An electric gripper is driven by a worm on a small motor's shaft. Gripping pulls the worm away from the motor with up to 240 N, which the gearhead must not carry. Positions are from the motor's front face, along the worm's axis.

- Motor: Ø22, pilot Ø9 × 2 mm, two M2.5 threads 8.5 mm either side of the axis. Shaft ends at 14 mm.
- Worm: from 4.5 to 33.5 mm, a Ø11 hub for the first 7 mm and Ø16 beyond. It goes on last and must come off the shaft, then out sideways. Its end play is adjustable.
- Two toothed sectors, 5 mm thick, reach within 6 mm of the axis from left and right.
- Gripper body: a flat wall 11.7 mm behind the axis, with two M3 screws through it at 14.5 mm, 7 mm either side.
- The space ends at 54 mm.
- 400 needed yearly.

Motor and thrust stop must stay in line, so I make them one piece: a C milled from 6061, with a motor plate, a spine along the body's wall and a far wall. The open front and sides let the worm and both sectors in.

The motor plate is 3.2 mm thick with a reamed Ø9 hole for the pilot. The spine is also 3.2 mm, tapped M3 for the body screws, and clears the worm by 0.5 mm. The far wall starts at 44 mm, 10.5 mm beyond the worm, enough to draw it off its 9.5 mm of shaft. An M4 thread on the axis takes a long set screw, which sets the end play and carries the thrust.

From 22 mm wide, the spine tapers to 12 at the far wall, so a key passes straight to the motor's screws. There 240 N × 10.1 mm bends a 12 × 3.2 section: about 118 MPa, or 125 with the direct pull, well within 6061-T6.

CAD program (build123d, mm):

```python
"""Motor bracket. Gripping draws the worm away from its motor, against a set screw in the far wall.
z runs along the worm's axis, with the motor's front face at z = 45.5; the body's wall lies toward -x."""

import math
from dataclasses import dataclass, replace
from build123d import *

PITCH = {2.5: 0.45, 3: 0.5, 4: 0.7, 5: 0.8, 6: 1}
CLEARANCE = {2.5: 2.9, 3: 3.4, 4: 4.5, 5: 5.5, 6: 6.6}
RUN_OUT = 2  # tap drill beyond a blind thread
FLOOR_X = 11.7
GRIP_MOTOR_R = 11
GRIP_MOTOR_Z = (1.5, 45.5)
BRACKET_END = 66
THRUST_Z = 89.5
THRUST_T = 5
THRUST_W = 12


def corners(points):
    """An outline of (u, v); a third number breaks that corner."""
    out = []
    for before, p, after in zip(points[-1:] + points[:-1], points, points[1:] + points[:1]):
        if len(p) == 2:
            out.append(p)
        else:
            out += [tuple(a + (b - a) * p[2] / math.dist(p[:2], q[:2]) for a, b in zip(p[:2], q)) for q in (before, after)]
    return out


def section(points):
    """The half section (radius, z) of a round piece, to revolve about z."""
    return Face(Wire.make_polygon([(r, 0, z) for r, z in corners(points)]))


def polar(r, angle, z=0):
    return Vector(r * math.cos(math.radians(angle)), r * math.sin(math.radians(angle)), z)


@dataclass
class Drilled:
    """A hole: where it starts, which way it runs, and what finishes it."""
    at: Vector
    along: Vector
    d: float
    depth: float
    tapped: bool = False
    blind: bool = False
    reamed: bool = False
    counterbore: tuple = ()
    countersink: float = 0
    pitch: float = 0

    def seat(self, depth=0):
        """Where a screw stands whose head bears that far down the hole."""
        return Plane(Vector(self.at) + Vector(self.along) * depth, z_dir=-Vector(self.along)).location

    def placed(self, plane):
        return replace(self, at=plane.from_local_coords(self.at), along=plane.from_local_coords(self.along) - plane.origin)

    def thread(self):
        return {"male": False, "d": self.d, "pitch": self.pitch or PITCH[self.d], "from": Vector(self.at), "to": Vector(self.at) + Vector(self.along) * self.depth}


def bolt_circle(r, turns, z0, z1, d, **finish):
    return [Drilled(polar(r, a, z0), Vector(0, 0, math.copysign(1, z1 - z0)), d, abs(z1 - z0), **finish) for a in turns]


def drill(holes, place=Location()):
    """Cuts these holes in the part that is being built."""
    tools = []
    for h in holes:
        r, mouth = h.d / 2, [(h.d / 2, 0)]
        if h.counterbore:
            mouth = [(h.counterbore[0] / 2, 0), (h.counterbore[0] / 2, -h.counterbore[1]), (r, -h.counterbore[1])]
        if h.countersink:
            mouth = [(h.countersink / 2, 0), (r, r - h.countersink / 2)]
        end = [(r, -h.depth), (0, -h.depth)]
        if h.tapped and h.blind:
            core = r - PITCH[h.d] / 2
            end = [(r, -h.depth), (core, -h.depth), (core, -h.depth - RUN_OUT), (0, -h.depth - RUN_OUT - core * math.tan(math.radians(20)))]
        tools.append(place * h.seat() * Solid.revolve(section([(0, 0), *mouth, *end]), 360, Axis.Z))
    add(tools, mode=Mode.SUBTRACT)


FORWARD = (1, 0, 0)


def through(spots, z0, z1, d, **finish):
    return [Drilled(Vector(u, v, z0), Vector(0, 0, math.copysign(1, z1 - z0)), d, abs(z1 - z0), **finish) for u, v in spots]


def both_sides(*spots):
    return [(side * u, v) for u, v in spots for side in (1, -1)]


BRACKET_SCREWS = both_sides((7, BRACKET_END - 6))
MOTOR_FACE, BRACKET_T, GRIP_MOTOR_BOLT_R, GRIP_MOTOR_PILOT = GRIP_MOTOR_Z[1], 3.2, 8.5, 9
BRACKET_HOLES = (bolt_circle(GRIP_MOTOR_BOLT_R, (90, 270), MOTOR_FACE, MOTOR_FACE + BRACKET_T, CLEARANCE[2.5]) + through([(0, 0)], MOTOR_FACE, MOTOR_FACE + BRACKET_T, GRIP_MOTOR_PILOT, reamed=True)
                 + [Drilled(Vector(-FLOOR_X, u, v), Vector(FORWARD), 3, BRACKET_T, tapped=True) for u, v in BRACKET_SCREWS])
THRUST_THREAD = through([(0, 0)], THRUST_Z + THRUST_T, THRUST_Z, 4, tapped=True)

spine, end = BRACKET_T - FLOOR_X, THRUST_Z + THRUST_T
with BuildPart() as bracket:
    extrude(section([(-FLOOR_X, MOTOR_FACE), (GRIP_MOTOR_R, MOTOR_FACE), (GRIP_MOTOR_R, MOTOR_FACE + BRACKET_T), (spine, MOTOR_FACE + BRACKET_T),
                     (spine, THRUST_Z), (THRUST_T, THRUST_Z), (THRUST_T, end), (-FLOOR_X, end)]), amount=GRIP_MOTOR_R, both=True)
    with BuildSketch(Plane.YZ):  # narrowed, so that a key reaches the motor's screws
        Polygon((GRIP_MOTOR_R, BRACKET_END), (GRIP_MOTOR_R, end), (THRUST_W / 2, end), (THRUST_W / 2, THRUST_Z - 1), align=None)
        mirror(about=Plane.YZ)
    extrude(amount=FLOOR_X, both=True, mode=Mode.SUBTRACT)
    drill(BRACKET_HOLES + THRUST_THREAD)

result = bracket.part
```
